- Hangs a grounding chain under a cart and passes charge to it.
- Datum: the underside of a level 6.35 mm shelf rod, 291 mm above the floor.
- The chain's top link is a screw-shut quick link of 3.5 mm wire, 17 mm wide. It must come off for cleaning and swing freely.
- The link has to bear 10 to 16 mm below the datum; then the chain's last links lie on the floor.
- Load: the chain's own weight, about 1 N.
- Unbroken metal from rod to link. Wiped weekly with isopropanol and water.
- 300 a year.

With 1 N to carry, strength does not decide anything here. Height, free swing and a clean metal path do.

- A U of 4 mm wire in 304 stainless is enough. It has no thread or crevice to hold dirt, and both ends can be welded straight to the rod's underside.
- The bend has a 7 mm centre-line radius. That leaves 10 mm between the legs, so the 3.5 mm link passes through and swings.
- Straight legs of 8.7 mm put the bearing point 8.7 + 7 - 2 = 13.7 mm below the rod, inside the band that the chain needs.
- The U lies in the rod's plane, so both feet land on the rod, 14 mm apart along it.
- One half-turn on a wire bender makes it.

CAD program (CadQuery, mm):

```python
"""Chain eye."""

from math import cos, radians, sin
import cadquery as cq

SHELF_Z, TILT = 279, 5  # SHELF_Z: height above the floor, at the shelf's low edge, of the tilted plane through the rods' axes
DECK_ROD, DECK_PITCH, DECK_RODS = 6.35, 50.8, 7
PLAY = 0.1
LINK_PITCH = 16
LINK_W = 14
LINK_SLANTS = [0] * 12 + [-25, -15, 25, 65, 90]  # the last links drag on the floor
QUICK_PITCH = 29
EYE_WIRE, EYE_W, EYE_ROD = 4, 14, 3  # EYE_ROD: the deck rod that carries it
DECK_Y = [-(i + 0.5) * DECK_PITCH for i in range(DECK_RODS)]
LINK_STEP, QUICK_STEP = LINK_PITCH - PLAY, QUICK_PITCH - PLAY
CHAIN_DROP = QUICK_STEP + LINK_W / 2 + sum(LINK_STEP * cos(radians(a)) for a in LINK_SLANTS)
EYE_Z = SHELF_Z - DECK_Y[EYE_ROD] * sin(radians(TILT)) - DECK_ROD / 2
EYE_LEG = EYE_Z - CHAIN_DROP - (EYE_W - EYE_WIRE) / 2

r = EYE_W / 2
path = (
    cq.Workplane("XZ")
    .moveTo(-r, 0)
    .lineTo(-r, -EYE_LEG)
    .threePointArc((0, -EYE_LEG - r), (r, -EYE_LEG))
    .lineTo(r, 0)
)
eye = cq.Workplane("XY").center(-r, 0).circle(EYE_WIRE / 2).sweep(path)

result = eye
```
